- Holds the winding of a solenoid coil and insulates it from the steel round it.
- Slides with the finished coil over a steel core tube of 23 mm.
- Stands in a steel can, 42 mm inside, between a yoke washer and the can's closed end, which are 44.5 mm apart. The can's inner corner has a 1.5 mm radius.
- Winding: 1,520 turns of 0.4 mm enamelled wire, 27 W when cold, class H.
- Afterwards, hot thermoset is pressed into the can round the winding.
- 4,000 a year.

Class H heat and a hot pressing step rule out ordinary nylon, so the bobbin is injection moulded in PPS with 40 % glass.

The wire needs 1,520 × 0.126 = 191 mm² of copper. Between a 25.4 mm barrel and 39.4 mm flanges, 42.1 mm apart, there are 295 mm², a fill of 0.65 that a winding machine can reach. The flanges are 1.2 mm thick and stay 1.3 mm clear of the can, so the thermoset can flow past them. A 0.5 mm chamfer clears the can's inner corner.

The bore is 23.2 mm in the middle and opens by 0.6° of draft toward both ends, so two cores can meet inside. That leaves a wall of 1.1 mm in the middle and about 0.9 mm at the ends, and keeps the copper close to the tube. Side slides form the room for the wire.

The part in build123d (millimetres):

```python
"""Bobbin."""

from math import radians, tan
from build123d import *

ON_END = (Align.CENTER, Align.CENTER, Align.MIN)
CUT = Mode.SUBTRACT
MOULD_DRAFT = 0.6
CAN_L = 50
CAN_T = 1.5
COIL_BORE = 23.2
YOKE_T = 4
BOBBIN_D = 25.4
FLANGE_T = 1.2
WINDING_D = 39.4
BOBBIN_L = CAN_L - CAN_T - YOKE_T


def rod(d, start, end, mode=Mode.ADD):
    """A cylinder along z."""
    with Locations((0, 0, start)):
        Cylinder(d / 2, end - start, align=ON_END, mode=mode)


def taper(d, start, end, mode=Mode.ADD):
    """A moulded round along z, d across at start and narrowing by the draft."""
    with Locations(Plane((0, 0, start), z_dir=(0, 0, end - start))):
        Cone(d / 2, d / 2 - abs(end - start) * tan(radians(MOULD_DRAFT)), abs(end - start), align=ON_END, mode=mode)


with BuildPart() as part:
    rod(BOBBIN_D, 0, BOBBIN_L)
    rod(WINDING_D, 0, FLANGE_T)
    rod(WINDING_D, BOBBIN_L - FLANGE_T, BOBBIN_L)
    chamfer(part.edges().group_by(Axis.Z)[-1], 0.5)  # clears the can's corner
    for end in (0, BOBBIN_L):
        taper(COIL_BORE + BOBBIN_L * tan(radians(MOULD_DRAFT)), end, BOBBIN_L / 2, CUT)

result = part.part
```
